A line light shines on the rail under a track-measuring trolley. It hangs below a horizontal bar of the same length, and one of these parts joins bar and light at each end.

Positions start at the bar's centre, seen from its end.
- Bar: 45 × 45 mm profile with an M12 thread in its end.
- Light: centre 22.5 mm rearward and 147.5 mm down. Its end face is flush with the bar's and has M5 threads 30 mm above and below its centre.
- An angle bracket on the light's top is screwed to the part with M6, 22.5 mm rearward and 82.5 mm down.
- Room: no lower than 50 mm below the light's centre, so that it hardly hangs below the light.
- Load: half of a 1.25 kg light, doubled for rail joints: 12 N, in any direction.
- Wet and dusty; 24 a year.

Bar and light end in the same plane, so each end needs only a flat plate. It is 5 mm 6061-T6, laser cut, with all holes plain. Without a bend or thread, either face can lie against the bar, so the same piece fits both ends.

The plate is 42 wide at the bar and 44 at the light, and steps 22.5 rearward between them. It stops 48 below the light's centre, level with the light's underside.

The worst load is sideways, across the plate's thin direction: 12 N × 0.1475 m = 1.8 N·m. At the Ø13 hole, 29 × 5 mm remains, which gives about 15 MPa.

Two M5 screws and the M6 fix the light's angle on the plate. At the bar a single M12 holds the angle by friction, so the light is aimed there before tightening.

CAD program (CadQuery, mm):

```python
"""Light bracket, drawn in the trolley's coordinates: x runs rearward and y up, and the bar's centre lies at (172.5, 355.5)."""

import cadquery as cq

P = 45
ARM_Z = 455.5
HANGER_L = 55
LIGHT_ARM_Y = 172.5
LIGHT_Y = 195
LIGHT_Z = 208
LIGHT_SCREWS = (30, -30)
LIGHT_TOP = 47
LIGHT_ARM_Z = ARM_Z - P - HANGER_L
CLEAR = {3: 3.4, 4: 4.5, 5: 5.5, 6: 6.6, 8: 9, 12: 13}

BRACKET_HOLE = 18  # from the corner of an angle bracket
LIGHT_BRACKET_T = 5

bracket = (
    cq.Workplane("XY")
    .polyline([(LIGHT_ARM_Y - 21, LIGHT_ARM_Z + 21), (LIGHT_ARM_Y - 21, LIGHT_ARM_Z - 30), (LIGHT_Y - 22, LIGHT_Z + 50), (LIGHT_Y - 22, LIGHT_Z - 48),
               (LIGHT_Y + 22, LIGHT_Z - 48), (LIGHT_Y + 22, LIGHT_Z + 50), (LIGHT_ARM_Y + 21, LIGHT_ARM_Z - 30), (LIGHT_ARM_Y + 21, LIGHT_ARM_Z + 21)])
    .close()
    .extrude(LIGHT_BRACKET_T)
    .edges("|Z")
    .fillet(5)
    .faces(">Z")
    .workplane(origin=(0, 0, 0))
    .pushPoints([(LIGHT_ARM_Y, LIGHT_ARM_Z)])
    .hole(CLEAR[12])
    .pushPoints([(LIGHT_Y, LIGHT_Z + LIGHT_TOP + BRACKET_HOLE)])
    .hole(CLEAR[6])
    .pushPoints([(LIGHT_Y, LIGHT_Z + v) for v in LIGHT_SCREWS])
    .hole(CLEAR[5])
)

result = bracket
```
